- Holds two rail tubes above a vehicle's deck near a corner, and offers a place to tie light kit.
- Datum: deck's top at mid-vehicle; x toward this end, y outward, z up.
- The tubes cross the plane y 795 at 56° to the x axis, seen from above. Top tube: 48.3 diameter, at x 1010, z 233. Lower tube: 42.4, at x 945, z 93. Both are welded in.
- Deck: two M8 screws at x 865 and 893, y 825.
- Lashing eye: bore 16, in a welded boss of 25 diameter, between the tubes.
- Load: 500 N at the eye, along x.
- Outdoors; hands reach round it.
- Fits two opposite corners of the deck; at the front one, every x is 75 less. 40 a year.

Because the tubes pass at a slant, a round hole would not let them through a flat plate. The holes are slots instead, 62.0 x 48.6 and 54.9 x 42.7, which leave 0.3 mm of play in height and fix the tubes for welding.

The bracket is 5 mm S235, laser cut, with one fold for the foot. The plate stands along the vehicle and leans toward the vehicle's end from a foot between x 850 and 950 to a top 233 mm and more above the deck, because the rail overhangs the screws.

The eye sits at x 970, z 148. Its pull acts 136 mm above the bend: 68 N m on a 100 x 5 section, or 8 MPa, since the plate is loaded edgewise. The foot is the weaker place: between plate and screws the same pull, 148 mm above the deck, twists it by 74 N m. On 100 x 5 that is 3 x 74 000 / (100 x 5²), or about 89 MPa of shear, where S235 yields at some 135. It holds, but the foot needs its 5 mm. A sideways push would meet it flat-on, and there the joined rail must share the load.

The foot turns outward, where its 9.5 mm holes can be reached. Corners are rounded by 20 to 26 mm at the top, and the piece is tumbled.

The model, in build123d:

```python
"""Right-hand corner bracket. Here z = 0 lies 725 below the deck's top, and y = 0 in the middle of the plate, at the brief's y 795."""

import math
from functools import cache
from build123d import *

DECK_Z = 725  # top face
TOP_RAIL = (48.3, 958, 1148, 1010)  # tube, height, x of the end, x where it passes the corner bracket
LOW_RAIL = (42.4, 818, 1080, 945)
RAIL_ANGLE = 56
RAIL_PLAY = 0.3  # in the brackets
BRACKET_T, BRACKET_BEND = 5, 6
FOOT_Y = 30  # from a bracket to its screws
CORNER_FOOT, CORNER_SCREW_X = (850, 950), (865, 893)
BRACKET_EYE = (TOP_RAIL[3] - 40, TOP_RAIL[1] - 85)  # lashing hole with a boss in each corner bracket
EYE_HOLE = 16


def outline(*points):
    """A polygon; a third number rounds that corner."""
    with BuildSketch() as sketch:
        Polygon(*[p[:2] for p in points], align=None)
        for x, y, r in [p for p in points if len(p) > 2]:
            fillet(sketch.vertices().sort_by_distance((x, y, 0))[0], r)
    return sketch.sketch


def shifted(points, t):
    """The line that runs t to the left of an open line."""
    ways = [(Vector(b) - Vector(a)).normalized() for a, b in zip(points, points[1:])]
    lefts = [Vector(-w.Y, w.X) for w in [ways[0], *ways, ways[-1]]]
    return [tuple(Vector(p) + (a + b) * (t / (1 + a.dot(b))))[:2] for p, a, b in zip(points, lefts, lefts[1:])]


def folded(points, t, r):
    """Section of a folded strip, t thick to the left of the line, with inside radius r."""
    line, other = list(points), shifted(points, t)
    for k in range(1, len(points) - 1):
        left = (Vector(points[k]) - Vector(points[k - 1])).cross(Vector(points[k + 1]) - Vector(points[k])).Z > 0
        line[k], other[k] = (*line[k], r + t * left), (*other[k], r + t * (not left))
    return outline(*line, *reversed(other))


def rail_bracket(foot, above, holes, screws):
    """A leaning plate about y = 0 with its foot folded toward +y; holes are (x, z, length, height)."""
    half, knee = BRACKET_T / 2, DECK_Z + BRACKET_T + BRACKET_BEND + 1
    with BuildPart() as bracket:
        with BuildSketch(Plane.XZ):
            add(outline((foot[0], knee), (foot[1], knee), *above))
            for x, z, long, high in holes:
                with Locations((x, z)):
                    SlotOverall(long, high, mode=Mode.SUBTRACT) if long > high else Circle(high / 2, mode=Mode.SUBTRACT)
        extrude(amount=half, both=True)
        with BuildSketch(Plane.YZ.offset(foot[0])):
            add(folded([(-half, knee), (-half, DECK_Z), (15, DECK_Z)], BRACKET_T, BRACKET_BEND))
        extrude(amount=foot[1] - foot[0])
        with BuildSketch(Plane.XY.offset(DECK_Z)):
            add(outline((foot[0], 15), (foot[1], 15), (screws[1] + 20, FOOT_Y + 16, 10), (foot[0], FOOT_Y + 16, 10)))
            with Locations(*[(x, FOOT_Y) for x in screws]):
                Circle(9.5 / 2, mode=Mode.SUBTRACT)
        extrude(amount=BRACKET_T)
    return bracket.part


@cache
def make_corner_bracket():
    slant, x, z = math.radians(RAIL_ANGLE), TOP_RAIL[3], TOP_RAIL[1]
    holes = [(passes, high, round((d + RAIL_PLAY) / math.sin(slant) + BRACKET_T / math.tan(slant), 1), d + RAIL_PLAY)
             for d, high, _, passes in (TOP_RAIL, LOW_RAIL)]
    above = [(x + 60, z + 33, 26), (x - 28, z + 33, 20), (x - 42, z - 10), (x - 84, z - 52, 20)]
    return rail_bracket(CORNER_FOOT, above, [*holes, (*BRACKET_EYE, 0, EYE_HOLE)], CORNER_SCREW_X)


result = make_corner_bracket()
```
